A damper piston has ports that oil must open in one direction only, by bending a pack of thin discs clamped at their centre on a 10 mm post. This is the disc that lies on the ports. The piston's face is flat and 39 mm across, and the ports reach out to a 36 mm circle; the rim lifts a few tenths of a millimetre, millions of times, in oil from -40 to 120 °C. Several lie together to set the stiffness. Six go into each damper, 24,000 a year.

The disc has to cover the 36 mm port circle and stay on the 39 mm face. At 38 mm it overlaps the ports by 1 mm all round. The 10.1 mm hole fits the post closely enough to keep that overlap even.

It is 0.2 mm thick, and stiffness comes from the number of discs. Four of them bend like one disc of 0.2 × ∛4 = 0.32 mm, but at the same lift the single disc would be stressed 1.6 times as much. Thin discs also let the damping be tuned by adding or removing one.

Spring steel closes the port by its own spring. At 24,000 a year the discs are blanked from hardened strip, which holds one thickness and keeps them flat. Tumbling takes off the burrs, which would hold the port open and start cracks.

The model, in CadQuery:

```python
"""Shim 38."""

import cadquery as cq

SHIM_T, SHIM_HOLE = 0.2, 10.1
SHIM_D = 38


def plain_ring(outer, inner, length):
    return cq.Workplane("XY").circle(outer / 2).circle(inner / 2).extrude(length)


def make_shim(d):
    return plain_ring(d, SHIM_HOLE, SHIM_T)


result = make_shim(SHIM_D)
```
